This plate closes a layer of a folding cutlery handle and is used three times a set, 600,000 a year: twice under a glued 2 mm scale and once between two folding tools. From the pivot's centre, with y along the handle, it fits over a 2.9 mm pivot pin at (0, 0) and 2.4 mm pins at (-2.5, 18.5), (-6.5, 46) and (-0.9, 84), and it follows the handle's outline, which is 19 mm wide at the pivot and runs from y = -10.6 to 93.5. The tools' necks, 6.2 mm wide, rise through its plane between y = 23 and 29 within x = 0.8 to 9.5 and swing out toward +x, and the plate is washed and packed wet.

The plate is backed on every use, by a scale or by the tools on each side, so 0.5 mm is enough. I choose hard-rolled stainless 301, which stays flat when thin and stands being packed wet. At 600,000 a year it is pierced and blanked in one die, then brushed and pickled so that glue holds.

The holes are 3.0 and 2.5 mm, 0.1 mm over their pins, so the stack drops together. The necks need a way through and out, so the +x side is cut away from about y = 21 to 46, as deep as x = -2.5. That leaves over 3 mm beside the nearest neck. The cut's corners are rounded. There are no other windows, so food has fewer places to lodge, and one blank serves all three positions.

CAD program (CadQuery, mm):

```python
"""Liner. Under each scale, and between knife and spoon."""

import cadquery as cq

LINER_T = 0.5  # hard-rolled strip, backed by a scale or a tool
SIDE = 9.5  # half the width at the pivot
TOP = 93.5
BACK = [(-14.6, 70, 52), (-SIDE, 28, 100)]
HANDLE = [(11, 73, 50), (9, TOP, 6.8), (-1.5, TOP, 6.8), *BACK, (-SIDE, -5.3, 8), (SIDE, -12.2, 3.8)]
NECK_CUT = [(SIDE, 20.5, 3.5), (-2.5, 23.8, 2), (-2.5, 34, 3), (5.5, 46, 15)]
PIVOT, STOP_PIN, MID_PIN, TAIL_PIN = (0, 0), (-2.5, 18.5), (-6.5, 46), (-0.9, 84)
SPRING_PINS = [MID_PIN, TAIL_PIN, STOP_PIN]
PIVOT_HOLE, PIN_HOLE = 3, 2.5
HOLES = [(PIVOT, PIVOT_HOLE), *[(at, PIN_HOLE) for at in SPRING_PINS]]


def rounded(corners, thickness):
    """A plate through corners, each with its radius."""
    plate = cq.Workplane("XY").polyline([c[:2] for c in corners]).close().extrude(thickness)
    for x, y, radius in corners:
        corner = cq.selectors.NearestToPointSelector((x, y, thickness / 2))
        plate = plate.edges("|Z").edges(corner).fillet(radius)
    return plate


liner = rounded(HANDLE + NECK_CUT, LINER_T)
for at, d in HOLES:
    liner = liner.faces(">Z").workplane(origin=(0, 0, 0)).pushPoints([at]).hole(d)

result = liner
```
